Please draw the moving end of a robot hand's thumb, the piece that presses against the things it holds.

It is carried by two metal plates that are pressed onto the thumb's knuckle pin, our datum, and turn with it. Each plate is 3 mm thick and 12 wide and ends 20 mm from the pin. Their inner faces are 10.6 mm apart, and between them sits the actuator's round end, 6 mm in radius about the pin. The plates will be glued to your part. The thumb swings from 10° back to 50° forward.

The tip should lie 55 to 70 mm from the pin to meet the fingers. The actuator gives at most 1 N m at the pin, but its worm locks, so a push from outside can load the thumb harder. People will shake this hand, so there should be no sharp edges. One shape has to serve left and right. 200 a year.

Since one shape serves both hands, the thumb is symmetrical from side to side. It is 62 mm from pin to tip, where 1 N m becomes 16 N. It is 12 mm thick and 16.6 wide, as wide as the outer faces of the plates. Their corners stand about 2 mm proud of the rounded shaft, so their edges must be broken.

The root stops 9 mm from the pin, 3 mm clear of the actuator's round end. From there to 20 mm a tongue stands between the plates, and each gets a glued face of 11 × 10.6 mm. With half of the torque on each plate the glue sees about 1.7 MPa at its corners, which a structural epoxy on nylon should hold. But the worm doesn't give way when a handshake bends the thumb: 50 N at the tip, say, makes 3.1 N m and 5.2 MPa. That is less sure, and a pull test with 50 N at the tip must show it before people shake the hand.

The tip is rounded on all sides and leans a little toward the fingers. A shallow groove runs round the shaft where a further joint would be; it is for looks. Double curves in such small numbers suit PA12 powder printing, with no mould, and paint over all but the glued faces.

CAD program (FreeCAD, mm):

```python
"""Thumb."""

import math
import FreeCAD as App
import Part
from FreeCAD import Vector

ACTUATOR = (12, 10, 34, 41)  # micro worm servo: height, width, length of the case and with its tab
THUMB_CHEEK = (20, 3)
THUMB = 62


def quadrant(a, b, power, steps):
    """Points at even steps along a quarter of a superellipse, from (a, 0) to (0, b), and its length."""
    turns = [k * math.pi / 400 for k in range(201)]
    fine = [(a * abs(math.cos(t)) ** (2 / power) * (k < 200), b * math.sin(t) ** (2 / power)) for k, t in enumerate(turns)]
    run = [0]
    for p, q in zip(fine, fine[1:]):
        run.append(run[-1] + math.dist(p, q))
    points = []
    for s in (run[-1] * k / steps for k in range(steps)):
        i = max(k for k, r in enumerate(run) if r <= s)
        t = (s - run[i]) / (run[i + 1] - run[i])
        points.append(tuple(u + (v - u) * t for u, v in zip(fine[i], fine[i + 1])))
    return [*points, (0, b)], run[-1]


def spline(points, first, last):
    """The cubic spline through points at parameters 0, 1, 2..., with the given derivatives at its ends."""
    n = len(points) - 1
    factors, terms = [0], [first]
    for i in range(1, n):
        w = 4 - factors[-1]
        terms.append(((points[i + 1] - points[i - 1]) * 3 - terms[-1]) * (1 / w))
        factors.append(1 / w)
    slopes = [last]
    for i in range(n - 1, -1, -1):
        slopes = [terms[i] - slopes[0] * factors[i]] + slopes
    thirds = [m * (1 / 3) for m in slopes]
    poles = [points[0], points[0] + thirds[0]]
    for i in range(1, n):
        poles.append((points[i] + thirds[i]) * 2 - points[i + 1] + thirds[i + 1])
    poles += [points[n] - thirds[n], points[n]]
    curve = Part.BSplineCurve()
    curve.buildFromPolesMultsKnots(poles, [4] + [1] * (n - 1) + [4], [float(k) for k in range(n + 1)], False, 3)
    return curve.toShape()


def half_outline(row, way, steps):
    """The spline round that half of a row which lies toward way (1 or -1 along X)."""
    z, x0, x1, y0, y1, power, mid = row
    reach = x1 - mid if way > 0 else mid - x0
    points, length = quadrant(y1, reach, power, steps)
    side = [Vector(mid + way * v, -u, z) for u, v in points]
    side += [Vector(mid + way * v, u, z) for u, v in points[-2::-1]]
    tangent = Vector(way * length / steps, 0, 0)
    return spline(side, tangent, tangent * -1)


def even(rows, pitch):
    """Rows at even steps, on curves that pass through the given ones and never overshoot them."""
    steps = [math.hypot(b[0] - a[0], max(abs(v - u) for u, v in zip(a[1:5], b[1:5]))) for a, b in zip(rows, rows[1:])]
    rates = [[(v - u) / h for u, v in zip(a, b)] for a, b, h in zip(rows, rows[1:], steps)]
    slopes = [rates[0], *([2 * p * q / (p + q) if p * q > 0 else 0 for p, q in zip(a, b)] for a, b in zip(rates, rates[1:])), rates[-1]]
    out, count = [], max(round(sum(steps) / pitch), 5)
    for i in range(count):
        s, k = i * sum(steps) / (count - 1), 0
        while k < len(steps) - 1 and s > steps[k]:
            s, k = s - steps[k], k + 1
        t, h = s / steps[k], steps[k]
        out.append(tuple((1 + 2 * t) * (1 - t) ** 2 * a + t * (1 - t) ** 2 * h * p + t * t * (3 - 2 * t) * b + t * t * (t - 1) * h * q
                         for a, b, p, q in zip(rows[k], rows[k + 1], slopes[k], slopes[k + 1])))
    return out


def body(rows, pitch=14, steps=6):
    """A smooth solid through rows."""
    wires = [Part.Wire([half_outline(row, 1, steps), half_outline(row, -1, steps)]) for row in even(rows, pitch)]
    return Part.makeLoft(wires, True, False, False, 8)


def block(x, y, z):
    """A box between two values on each axis."""
    return Part.makeBox(*(abs(b - a) for a, b in (x, y, z)), Vector(min(x), min(y), min(z)))


def one(shape):
    """The solid that a boolean leaves, without crumbs."""
    return max(shape.Solids, key=lambda s: s.Volume)


def fingertip(long, start, wide):
    """The shaft of an outer phalanx, waisted where a third joint would be."""
    r, mid = wide / 2, -0.45 * long
    rows = [(-long, -2.5, 0.5, -2.5, 2.5), (2 - long, -5, 3, -5, 5), (9 - long, -6.5, 5, 1 - r, r - 1), (mid - 3, -6, 6, -r, r), (-start, -6, 6, -r, r)]
    shaft = body([(*row, 2.8, (row[1] + row[2]) / 2) for row in rows], pitch=4, steps=4)
    core = block((-4.6, 4.4), (1.8 - r, r - 1.8), (-90, 0))
    core = core.makeFillet(3, [e for e in core.Edges if e.BoundBox.ZLength > 80])
    waist = block((-9, 9), (-12, 12), (mid - 0.6, mid + 0.6)).cut(core)
    return one(shaft.cut(one(waist)))


CHEEK_GAP = ACTUATOR[1] / 2 + 0.3


def cheek_beds():
    return [block((-6.1, 6.1), (s * CHEEK_GAP, s * (CHEEK_GAP + THUMB_CHEEK[1] + 0.2)), (-THUMB_CHEEK[0], 7)) for s in (1, -1)]


def make_thumb():
    thumb = fingertip(THUMB, 9, 16.6)
    for bed in cheek_beds():
        thumb = thumb.cut(bed)
    return one(thumb)


result = make_thumb()
Part.show(result)
```
